This shelf carries two circuit boards above the robot's drives and ties its two cross walls together. 1,000 a year, indoors, under 1 kg of load.

Datum: robot's centre, on the floor under its wheels; x across, y forward, z up.

- **Cross walls:** inner faces at y ±104, M4 screws at z 77; x −80, −27, 27 in front, ±18 at the rear.
- **Boards:** undersides at z 98, M3. One centred at (−50, 58), holes at x −70, 6, 70 and y ±33 from there; one at (90, 0), holes at ±23, ±50.
- **Below:** drives up to z 78, their cable tongues up to z 87.5 under the first three grommets; the tilt drive's crank, which swings up to z 85.6 at y 67 to 79, and its link, up to z 83 and forward to y 100.3, 1.7 mm behind the front flange.
- **Keep clear:** battery and its tray, x −137 to −39, y −103 to −31, and above z 96 the tray's clamp foot, out to x −23; swinging arms, y ±67 to ±79, from x 38 outward; hinge shaft, 15 mm, at x 130, z 95, with a 20 mm ring magnet on it at y −67 to −57.
- **Leads:** 25 mm grommets at (−46, 4), (46, −4), (4, −49), (45, 38), (0, −81); snap-in saddles, 4.8 mm holes, at (33, ±53).

Boards and leads weigh little, so 2 mm 5052 sheet is ample. Laser cutting suits the irregular outline, and two bends do the rest.

The sheet lies at z 88 to 90, just above the drives' cable tongues. Standoffs clinched into 4.2 mm holes lift the boards to z 98.

The outline steps round its neighbours. The left rear corner is missing for the battery. The right side stops at y ±60, 7 mm short of the arms, and at x 119, short of the hinge shaft.

A flange 20 mm deep turns down at each end against the cross walls. The front one is 134 mm wide for three screws, the rear one 54 mm for two. Clinch nuts in the flanges let the screws go in from outside, where a driver reaches them.

Three windows lie under the boards.

The part in build123d (millimetres):

```python
"""Board deck."""

from build123d import *

CLINCH = {4: (5.4, 7.9, 2), 5: (6.4, 8.7, 2), 6: (8.7, 11, 4)}  # self-clinching nuts: shank, body, height
STANDOFF = {3: (4.2, 10), 4: (7.1, 6)}  # self-clinching standoffs: barrel, length
SHEET_T, BEND_R = 2, 2
WEB_Y = 104
DECK_Z, DECK_FLANGE, DECK_SCREW_Z = 88, 20, 77
DECK_FRONT_SPAN, DECK_REAR_SPAN, DECK_FRONT_SCREWS, DECK_REAR_SCREWS = (-100, 34), (-27, 27), (-80, -27, 27), (-18, 18)
DECK_OUTLINE = [(-127, -24), (-27, -24), (-27, -100), (27, -100), (27, -60), (119, -60), (119, 60), (34, 60), (34, 100), (-100, 100), (-100, 97), (-127, 97)]
DECK_WINDOWS = [(-82, 58, 58, 50), (-12, 58, 46, 50), (90, 0, 34, 80)]
GUIDE_GROMMET, CHARGE_GROMMET = (45, 38), (0, -81)
GROMMET_HOLE = 25
DECK_GROMMETS = [(-46, 4), (46, -4), (4, -49), GUIDE_GROMMET, CHARGE_GROMMET]
SADDLE_HOLE, SADDLES = 4.8, [((33, side * 53), -side * 40) for side in (-1, 1)]  # place and heading; they keep the leads off the rear and the front arm
MOTOR_BOARD_AT = (-50, 58)
MOTOR_BOARD_HOLES = [(x, y) for x in (-70, 6, 70) for y in (-33, 33)]
MAIN_BOARD_AT = (90, 0)
MAIN_BOARD_HOLES = [(x, y) for x in (-23, 23) for y in (-50, 50)]
DOWN = (Align.CENTER, Align.CENTER, Align.MAX)
ENDS = [Location(), Rot(0, 0, 180)]  # front, rear
TO_FRONT = Plane((0, 0, 0), (-1, 0, 0), (0, 1, 0)).location


def bent(plane, line, t=SHEET_T, r=BEND_R):
    """Section of a sheet that is bent along a middle line."""
    line = [Vector(p) for p in line]
    ways = [(b - a).normalized() for a, b in zip(line, line[1:])]
    left, right, radii = [], [], []
    for p, a, b in zip(line, ways[:1] + ways, ways + ways[-1:]):
        shift = Vector(-a.Y - b.Y, a.X + b.X) * (t / 2 / (1 + a.dot(b)))
        left.append(p + shift)
        right.append(p - shift)
        if turn := round(a.cross(b).Z, 6):
            radii += [(p + shift, r + t * (turn < 0)), (p - shift, r + t * (turn > 0))]
    with BuildSketch(plane) as section:
        Polygon(*right, *left[::-1], align=None)
        for corner, radius in radii:
            fillet(section.vertices().sort_by_distance(corner)[0], radius)
    return section.sketch


def windows(sizes, radius=6):
    with BuildSketch() as cut:
        for x, y, w, h in sizes:
            with Locations((x, y)):
                RectangleRounded(w, h, radius)
    return cut.sketch


BOARD_POSTS = [(cx + x, cy + y) for (cx, cy), holes in ((MOTOR_BOARD_AT, MOTOR_BOARD_HOLES), (MAIN_BOARD_AT, MAIN_BOARD_HOLES)) for x, y in holes]
DECK_SCREWS = [Pos(x, 0, DECK_SCREW_Z) * end * Pos(0, WEB_Y) * TO_FRONT for end, xs in zip(ENDS, (DECK_FRONT_SCREWS, DECK_REAR_SCREWS)) for x in xs]

level, mid = DECK_Z + SHEET_T / 2, WEB_Y - SHEET_T / 2
with BuildPart() as deck:
    with BuildSketch(Plane.XY.offset(DECK_Z)) as outline:
        Polygon(*DECK_OUTLINE, align=None)
        fillet([v for v in outline.vertices() if abs(v.Y) < 90 or v.X < DECK_FRONT_SPAN[0] - 1], 4)
        add(windows(DECK_WINDOWS), mode=Mode.SUBTRACT)
        with Locations(*DECK_GROMMETS):
            Circle(GROMMET_HOLE / 2, mode=Mode.SUBTRACT)
        with Locations(*BOARD_POSTS):
            Circle(STANDOFF[3][0] / 2, mode=Mode.SUBTRACT)
        with Locations(*[spot for spot, _ in SADDLES]):
            Circle(SADDLE_HOLE / 2, mode=Mode.SUBTRACT)
    extrude(amount=SHEET_T)
    for side, (a, b) in ((1, DECK_FRONT_SPAN), (-1, DECK_REAR_SPAN)):
        extrude(bent(Plane.YZ.offset((a + b) / 2), [(side * (mid - 4), level), (side * mid, level), (side * mid, DECK_Z + SHEET_T - DECK_FLANGE)]), (b - a) / 2, both=True)
    with Locations(*DECK_SCREWS):
        Cylinder(CLINCH[4][0] / 2, SHEET_T, align=DOWN, mode=Mode.SUBTRACT)

result = deck.part
```
